The rim joins a bonded elastomer tyre to the hub of a driven vehicle wheel, and comes off from outside when the tyre is worn. Stations run outward from the drive's mounting flange: the tyre needs a seat of 170 mm diameter from 36 to 130 mm, while the hub is 156 mm across up to a flat face at 104, then has a pilot of 54.96 mm to 114 and four M12 threads on a 90 mm circle, at 45° to the vertical. Screw heads, 12 mm high, must not stand out beyond the tyre. Loads are 7 kN at the tyre's middle, 1.4 kN sideways at the 200 mm tread and 184 N m. Wet floors are possible, and 1,000 rims are made a year.

The seat surrounds the hub, so the rim is a deep cup: a barrel with a web at 104 to 112. Ductile iron suits that shape. It is sand-cast, turned all over, and zinc-plated except under the tread.

The barrel's 160 mm bore clears the hub by 2 mm and leaves 5 mm of wall. It overhangs the web by 68 mm, so it needs a load test. Five ribs, 10 mm wide and 1.5 mm high, key the tread against side force.

The web's 55 mm hole centres on the pilot, and four 13 mm holes take the screws. The load acts 25 mm inboard of the web's middle, so the moment is 7 × 25 + 1.4 × 100 = 315 N m. That adds 3.5 kN to the most loaded screw, against some 40 kN of preload. With the web set back 18 mm from the outer edge, the heads end at 124, inside the wheel.

The model, in FreeCAD:

```python
"""Rim."""

import math
import FreeCAD as App
import Part
from FreeCAD import Vector

EDGE, LEAD = 0.5, 1  # chamfer on an edge; chamfer that leads a seat or seal in
CLEAR = {2: 2.2, 2.5: 2.9, 3: 3.4, 4: 4.5, 5: 5.5, 6: 6.6, 12: 13}  # clearance holes
TYRE_Z = (36, 130)
RIM_D, RIM_BORE = 170, 160
TREAD_RIBS, TREAD_RIB_D, TREAD_RIB_W, TREAD_GROOVE_W = 5, 173, 10, 6  # they key the tread on the rim
RIM_STEP_D, RIM_STEP_Z = 156, 123
WEB_Z, WEB_FLAT_D, WEB_RISE = (104, 112), 132, 5
WHEEL_PILOT_D = 55
WHEEL_BOLT = 12
WHEEL_BOLTS = 4
WHEEL_PCD = 90


def polar(radius, angle):
    return radius * math.cos(math.radians(angle)), radius * math.sin(math.radians(angle))


def circle_of(pcd, count, start=0):
    return [polar(pcd / 2, start + 360 * k / count) for k in range(count)]


WHEEL_HOLES = circle_of(WHEEL_PCD, WHEEL_BOLTS, 45)


def half_section(profile):
    """A turned piece's half section through (diameter, z) corners; a third number chamfers that corner, or rounds it if negative."""
    points = [Vector(p[0] / 2, 0, p[1]) for p in profile]
    corners = []
    for k, p in enumerate(profile):
        point = points[k]
        size = p[2] if len(p) == 3 else 0
        back = (points[k - 1] - point).normalize()
        ahead = (points[(k + 1) % len(points)] - point).normalize()
        half = back.getAngle(ahead) / 2
        reach = size if size >= 0 else -size / math.tan(half)
        middle = point + (back + ahead).normalize() * (-size * (1 / math.sin(half) - 1)) if size < 0 else point
        corners.append((size, point + back * reach, middle, point + ahead * reach))
    edges = []
    last = corners[-1][3]
    for size, start, middle, end in corners:
        edges.append(Part.LineSegment(last, start).toShape())
        if size > 0:
            edges.append(Part.LineSegment(start, end).toShape())
        elif size < 0:
            edges.append(Part.Arc(start, middle, end).toShape())
        last = end
    return Part.Face(Part.Wire(edges))


def groove(d1, d2, z, width):
    """The half section of a groove between two diameters, from z upward."""
    return half_section([(d1, z), (d2, z), (d2, z + width), (d1, z + width)])


TREAD_SPAN = TREAD_RIBS * (TREAD_RIB_W + TREAD_GROOVE_W) - TREAD_GROOVE_W
TREAD_Z = ((sum(TYRE_Z) - TREAD_SPAN) / 2, (sum(TYRE_Z) + TREAD_SPAN) / 2)
TREAD_SEAT = [(RIM_D, TYRE_Z[0]), (RIM_D, TREAD_Z[0]), (TREAD_RIB_D, TREAD_Z[0]), (TREAD_RIB_D, TREAD_Z[1]), (RIM_D, TREAD_Z[1]), (RIM_D, TYRE_Z[1])]
TREAD_GROOVES = [TREAD_Z[0] + k * (TREAD_RIB_W + TREAD_GROOVE_W) - TREAD_GROOVE_W for k in range(1, TREAD_RIBS)]
RIM = [*TREAD_SEAT, (RIM_BORE, TYRE_Z[1], LEAD), (RIM_BORE, RIM_STEP_Z + 2), (RIM_STEP_D, RIM_STEP_Z), (RIM_STEP_D, WEB_Z[1] + WEB_RISE, -3),
       (WEB_FLAT_D, WEB_Z[1]), (WHEEL_PILOT_D, WEB_Z[1], EDGE), (WHEEL_PILOT_D, WEB_Z[0], LEAD), (RIM_BORE, WEB_Z[0], -2), (RIM_BORE, TYRE_Z[0], LEAD)]

rim = half_section(RIM).revolve(Vector(0, 0, 0), Vector(0, 0, 1), 360)
for z in TREAD_GROOVES:
    rim = rim.cut(groove(RIM_D, TREAD_RIB_D, z, TREAD_GROOVE_W).revolve(Vector(0, 0, 0), Vector(0, 0, 1), 360))
for x, y in WHEEL_HOLES:
    rim = rim.cut(Part.makeCylinder(CLEAR[WHEEL_BOLT] / 2, WEB_Z[1] - WEB_Z[0] + 2, Vector(x, y, WEB_Z[0] - 1)))

result = rim
Part.show(result)
```
